- Holds a rover's battery pack up against the underside of its floor plate, 26 mm above the ground.
- Pack: 58 mm wide (x), 68.4 mm long (y), 17.4 mm high, 184 g. Its centre is the datum.
- Floor plate: M3 threads at (±21,±39.4), 4 mm deep and open at the top, where nothing may stick out.
- Other screws under the plate, with 7 mm washers, must stay reachable: (±32.7,−22), (±32.7,10), (33,−34.5), (33,31), (−35,32).
- Two 2 mm leads leave the pack's rear end (+y) at x 10, 5 mm below the plate.
- In front, the round flange of a ball caster, 32 mm across and centred on x 0, reaches back to y −37, 6 to 7 mm below the plate. Its two screw ears, 9 mm wide, end round at (±20,−53).
- Keep at least 5 mm off the ground.
- Worst load: a 3 g landing, 5.4 N from the pack. The cells get warm.
- One a year.

Warm cells speak for PETG over PLA. The tray prints on its floor, open side up.

It is 19.2 mm high: a 1.6 mm floor, the pack and 0.2 mm of play. That leaves 6.8 mm to the ground. The floor spans 68.8 mm between the end walls, and the 5.4 N landing load bends it to about 2 MPa.

Full side walls would reach x 30.8, while the washers of the neighbouring screws start at x 29.2. So the sides are open except for two cheeks 20 mm long, which sit between those screws and keep the pack from sliding out.

Four 10 mm posts beyond the end walls take countersunk M3 × 20 screws. The heads sit 3.2 mm deep, so that the tips end flush with the top of the floor plate after using all 4 mm of thread. A 7 mm slot in the rear wall lets the leads out. The front wall ends at y −36, 1 mm short of the caster's flange; the front posts reach further, but pass 4 mm clear of the flange and its ears.

The part in FreeCAD (millimetres):

```python
"""Cell tray. Shuts the cell pack in under the floor plate. Its sides are open but for two cheeks, to leave the neighbouring screws free.
x and y run from the pack's centre; z = 0 is the tray's underside."""

import FreeCAD as App
import Part
from FreeCAD import Vector

M3_HOLE = 3.4
BASE_TOP, BASE_T = 30, 4
BASE_UNDER = BASE_TOP - BASE_T
AXLE_Y = 87
MOTOR_BOLT = 20
CELL_D, CELL_L, PACK_ROWS, PACK_WRAP, PACK_Y = 17, 28.5, 4, 0.2, 73  # 2/3 A cells, two to a row
PACK_SIZE = (2 * CELL_L + 1, PACK_ROWS * CELL_D + 2 * PACK_WRAP, CELL_D + 2 * PACK_WRAP)
PACK_LEAD_X, PACK_LEAD_Z = 10, 21
TRAY_WALL, TRAY_PLAY, TRAY_CHEEK, TRAY_POST_D, TRAY_POST_X, TRAY_SCREW_L = 1.6, 0.2, 20, 10, 21, 20
TRAY_H = TRAY_WALL + PACK_SIZE[2] + TRAY_PLAY


def block(xs, ys, zs):
    """A box between two values on each axis."""
    return Part.makeBox(xs[1] - xs[0], ys[1] - ys[0], zs[1] - zs[0], Vector(xs[0], ys[0], zs[0]))


def rounds(d, zs, spots):
    """Upright bosses, or holes, between two heights."""
    return [Part.makeCylinder(d / 2, zs[1] - zs[0], Vector(x, y, zs[0])) for x, y in spots]


def about(size, middle=0):
    return middle - size / 2, middle + size / 2


TRAY_POSTS = [(x, y) for x in about(2 * TRAY_POST_X) for y in about(PACK_SIZE[1] + 2 * TRAY_PLAY + TRAY_POST_D)]
TRAY_SEAT = TRAY_H + BASE_T - TRAY_SCREW_L  # depth of the screws' heads in the tray

width, length = PACK_SIZE[0] + 2 * TRAY_PLAY, PACK_SIZE[1] + 2 * TRAY_PLAY
tray = block(about(PACK_SIZE[0]), about(length + 2 * TRAY_WALL), (0, TRAY_H))
cheeks = block(about(width + 2 * TRAY_WALL), about(TRAY_CHEEK, AXLE_Y - MOTOR_BOLT - PACK_Y), (0, TRAY_H))
tray = tray.multiFuse([cheeks] + rounds(TRAY_POST_D, (0, TRAY_H), TRAY_POSTS)).removeSplitter()
tray = tray.cut(block(about(width), about(length), (TRAY_WALL, TRAY_H)))
tray = tray.cut(block(about(7, PACK_LEAD_X), (0, length), (PACK_LEAD_Z - 2 - BASE_UNDER + TRAY_H, TRAY_H)))
tray = tray.cut(rounds(6.8, (0, TRAY_SEAT), TRAY_POSTS))
# 90 degree countersinks, so each is as deep as its radius shrinks
sink = 3.4 - M3_HOLE / 2
tray = tray.cut([Part.makeCone(3.4, M3_HOLE / 2, sink, Vector(x, y, TRAY_SEAT)) for x, y in TRAY_POSTS])
tray = tray.cut(rounds(M3_HOLE, (TRAY_SEAT, TRAY_H), TRAY_POSTS))

result = tray.removeSplitter()
Part.show(result)
```
